- Three motor leads run side by side along the top of a drone's metal arm. This part keeps them down and shields them from grit and a broken propeller.
- Leads: 2.3 mm in diameter each, lying flat on the arm.
- Arm: flat on top, 10.5 mm wide. It has two slots, 5 mm wide, along its middle, so only its edges are sure to be solid.
- Straight run: from 33 to 106 mm from the motor axis.
- It must come off by hand when an arm is changed, with the leads still soldered.
- No load but wind and light knocks. Outdoors, dry. It should add only a gram or two.
- 12,000 a year.

The shape is the same all along its length, so I have it extruded as a PVC channel and saw it to 70 mm, which fits the 73 mm run. PVC insulates and is cheap in this form.

Three leads lie 6.9 mm wide and 2.3 mm high. The channel is 7.6 by 2.6 mm inside, so they drop in without being squeezed. Walls of 1 mm make it 9.6 mm wide and 3.6 mm high, which stays within the arm's 10.5 mm.

The open side faces the arm, so the cover goes on over leads that are already soldered. Its two feet stand near the arm's edges, outside the slots. They are stuck down and can be peeled off again. The upper corners are rounded, and six shallow flutes run along the top. It weighs about 13.2 mm² × 70 mm × 0.0014 g/mm³ = 1.3 g.

The part in FreeCAD (millimetres):

```python
"""Wire cover. A channel along x, stuck on the arm over the three motor leads.
x = 0 is its far end, 104 mm from the motor axis, and +x points to the motor; z = 0 is the arm's top."""

import FreeCAD as App
import Part
from FreeCAD import Vector

COVER_L = 70
COVER_W = 9.6
COVER_H = 3.6
COVER_WALL = 1
FLUTES, FLUTE_PITCH, FLUTE_R, FLUTE_DEEP = 6, 1.1, 0.5, 0.2


def block(width, height, radius):
    """A bar along x on z = 0, with its two long top edges rounded."""
    bar = Part.makeBox(COVER_L, width, height, Vector(0, -width / 2, 0))
    top = [e for e in bar.Edges if e.CenterOfMass.z > height - 0.01 and abs(e.Length - COVER_L) < 0.01]
    return bar.makeFillet(radius, top)


cover = block(COVER_W, COVER_H, 0.6 + COVER_WALL)
cover = cover.cut(block(COVER_W - 2 * COVER_WALL, COVER_H - COVER_WALL, 0.6))
for k in range(FLUTES):
    y = (k - (FLUTES - 1) / 2) * FLUTE_PITCH
    cover = cover.cut(Part.makeCylinder(FLUTE_R, COVER_L, Vector(0, y, COVER_H + FLUTE_R - FLUTE_DEEP), Vector(1, 0, 0)))

result = cover
Part.show(result)
```
